A tilting camera sits between two side plates at the nose of a quadcopter; this is the left one. The datum is the tilt axis at the plate's inner face: x toward the tail, z up, depth outward, in mm.

- Floor at z −14.8, with M2 screws from below at x 2.2 and 10.2. Roof at z 5.2, its front edge at x 14.5, with one from above at x 18.4. All lie at depth 2 and enter by 3.
- Cross bar, 4 across, ends on the inner face at (4.1, 14.1); an M2 screw comes from outside.
- Camera disc, 23 across and 1.5 thick, turns on the axis with 0.5 standing inboard of the inner face.
- Two M2 screws from inside, at (3.0, 8.3) and (−3.0, −8.3), press the disc with 12 N each and reach depth 3.
- Two camera screw heads, 3.8 across, reach depth 2.9. They sit 3.3 ahead of the axis and 3 either side of the lens line, and swing from 0 to 40° up.
- The lens glass reaches 13.8 from the axis and must not touch flat ground.
- 1,500 a year, outdoors.

Flat ground must meet the rim before the glass. A rim of 16.5 mm radius, centred 1.3 mm behind the axis and 0.7 mm above it, stays at least 1.2 mm beyond the glass at every tilt.

The edge threads set the thickness: at depth 2, a 4 mm plate keeps 1 mm either side of an M2 thread. The rail along the floor and the tab under the roof are 3.5 mm high, enough for the 3 mm of screw.

Inside, a round seat of 23.3 mm, 1 mm deep, holds the disc with 0.15 mm of play all round. Outside, a 1 mm recess lightens the plate within a 1.8 mm rim, and leaves 2 mm of thread for the two pressing screws, ample for 12 N. A window lets the camera's screw heads swing, and bends round the lower pressing screw to leave metal there.

Seat and recess lie on opposite faces, so the plate is milled from both sides. 7075 suits thin rims and small threads that take knocks; it is anodised.

CAD program (FreeCAD, mm):

```python
"""Cage plate left. It lies flat: x is the brief's x, y the brief's z, and z the depth.
The places and heights above in_cage are the aircraft's own (y to the tail, z up); in_cage measures them from the tilt axis."""

import math
import FreeCAD as App
import Part
from FreeCAD import Vector

M2 = 2
M2_CLEAR = 2.2
BUTTON_H = 1.2
PLATE_T, ARM_T, GUARD_FLOOR = 2, 4, 1.6
POST_L = 20
ARM_Z = BUTTON_H + GUARD_FLOOR
MAIN_Z = ARM_Z + ARM_T
DECK_Z = MAIN_Z + PLATE_T
TOP_Z = DECK_Z + POST_L
CAGE_T = 4
CAGE_RIM = 1.8
CAGE_RECESS = 1
CAGE_INNER_RECESS = 0.4
RING_AT, RING_R = (-57.5, 24.3), 16.5
PIVOT = (-58.8, 23.6)
TILT = 20
BAR_AT, BAR_BOSS = (-54.7, 37.7), 2.9
CAGE_FEET, CAGE_TOP_Y, CAGE_RAIL = (-56.6, -48.6), -40.4, 3.5
CAGE_BACK, CAGE_TAB_END, WINDOW_BACK, WINDOW_R, RAIL_NOTCH_R = -45, -37.5, -47.3, 6, 1.5
DISC_D = 23
DISC_PLAY = 0.15
DISC_SCREW_R = 8.85
OVAL_FRONT = 3.3


def polar(radius, angle, centre=(0, 0)):
    return centre[0] + radius * math.cos(math.radians(angle)), centre[1] + radius * math.sin(math.radians(angle))


def outline(corners):
    """A face round corners (x, y, r, hollow) in anticlockwise order. A negative r is an inside corner; hollow joins a corner to the next by a concave arc."""
    corners = [(Vector(c[0], c[1], 0), c[2], c[3] if len(c) > 3 else 0) for c in corners]
    spans = []
    for (a, ra, hollow), (b, rb, _) in zip(corners, corners[1:] + corners[:1]):
        gap, way = (b - a).Length, (b - a).normalize()
        out = Vector(way.y, -way.x, 0)
        if hollow:
            run = ((ra + hollow) ** 2 - (rb + hollow) ** 2 + gap**2) / (2 * gap)
            centre = a + way * run + out * math.sqrt((ra + hollow) ** 2 - run**2)
            na, nb = (centre - a).normalize(), (centre - b).normalize()
            edge = Part.Arc(a + na * ra, centre - (na + nb).normalize() * hollow, b + nb * rb).toShape()
        else:
            lean = (ra - rb) / gap
            na = nb = way * lean + out * math.sqrt(1 - lean**2)
            edge = Part.LineSegment(a + na * ra, b + nb * rb).toShape()
        spans.append((edge, na, nb))
    edges = []
    for (centre, r, _), (_, _, enter), (edge, leave, _) in zip(corners, spans[-1:] + spans, spans):
        if r:
            start = math.degrees(math.atan2(enter.y, enter.x))
            turn = (math.degrees(math.atan2(leave.y, leave.x)) - start) % 360
            if r < 0:
                turn -= 360  # an inside corner turns clockwise
            middle = Vector(*polar(r, start + turn / 2, (centre.x, centre.y)), 0)
            edges.append(Part.Arc(centre + enter * r, middle, centre + leave * r).toShape())
        edges.append(edge)
    return Part.Face(Part.Wire(edges))


def in_cage(y, z):
    return y - PIVOT[0], z - PIVOT[1]


def tilted(ahead, up=0):
    """A place ahead of the tilt axis and above the lens's axis, as the camera is set."""
    return polar(up, 90 - TILT, polar(ahead, 180 - TILT))


DISC_SCREWS = [tilted(0, DISC_SCREW_R), tilted(0, -DISC_SCREW_R)]


def cage_sketches():
    """The outline, the window, and the recess inside the rim."""
    ring, bar = in_cage(*RING_AT), in_cage(*BAR_AT)
    deck, top, rail = DECK_Z - PIVOT[1], TOP_Z - PIVOT[1], DECK_Z + CAGE_RAIL - PIVOT[1]
    back, tab, post = CAGE_BACK - PIVOT[0], CAGE_TAB_END - PIVOT[0], WINDOW_BACK - PIVOT[0]
    rim = outline([(back - 0.9, deck - 1, 0), (back + 1.6, top - CAGE_RAIL - 1.6, -1.6), (tab - 0.5, top - CAGE_RAIL + 0.5, 0.5), (tab - 0.5, top - 0.5, 0.5),
                   (back + 0.4, top + 1.5, -1.5, 30), (*bar, BAR_BOSS), (*ring, RING_R)])
    rim = rim.common(Part.makePlane(80, 80, Vector(-40, deck, 0))).Faces[0]
    lobe = (*DISC_SCREWS[1], -2.85)
    middle = sum(CAGE_FEET) / 2 - PIVOT[0]
    notch = [(middle - 2.1, rail - 0.5, -0.5), (middle, rail, RAIL_NOTCH_R), (middle + 2.1, rail - 0.5, -0.5)]  # between the rail's two screws
    window = outline([(post - 0.8, rail + 0.8, 0.8), (post - 0.8, 1, 0.8), (*tilted(OVAL_FRONT), WINDOW_R), lobe, (0.9, rail + 0.8, 0.8), *notch])
    inside = RING_R - CAGE_RIM
    recess = outline([(*polar(inside - 1.58, 255, ring), 1.6), (2, -8, 1.6), (post - 1.8, 0, 1.6), (post - 1.8, top - 1, 1.6), (bar[0] + 1.5, bar[1] - 4.5, 1.6), (*bar, -2.6),
                      (*polar(inside - 1.58, 99, ring), 1.6), (*ring, inside)])
    return rim, window, recess


def cage_threads():
    """Where the upright threads begin: two through the bottom rail, one through the tab."""
    return [(y, DECK_Z) for y in CAGE_FEET] + [(CAGE_TOP_Y, TOP_Z - CAGE_RAIL)]


hand = 1

rim, window, recess = cage_sketches()
plate = rim.extrude(Vector(0, 0, CAGE_T))
plate = plate.cut(window.extrude(Vector(0, 0, CAGE_T)))
plate = plate.cut(recess.translated(Vector(0, 0, CAGE_T - CAGE_RECESS)).extrude(Vector(0, 0, CAGE_RECESS)))
plate = plate.cut(recess.extrude(Vector(0, 0, CAGE_INNER_RECESS)))
plate = plate.cut(Part.makeCylinder(DISC_D / 2 + DISC_PLAY, CAGE_RECESS))  # the disc turns in this seat
for x, y in DISC_SCREWS:
    plate = plate.cut(Part.makeCylinder(M2 / 2, CAGE_T + 2, Vector(x, y, -1)))
plate = plate.cut(Part.makeCylinder(M2_CLEAR / 2, CAGE_T + 2, Vector(*in_cage(*BAR_AT), -1)))
for y, z in cage_threads():
    plate = plate.cut(Part.makeCylinder(M2 / 2, CAGE_RAIL + 2, Vector(*in_cage(y, z - 1), CAGE_T / 2), Vector(0, 1, 0)))
plate = plate.removeSplitter()
if hand < 0:
    plate = plate.mirror(Vector(0, 0, 0), Vector(1, 0, 0))

result = plate
Part.show(result)
```
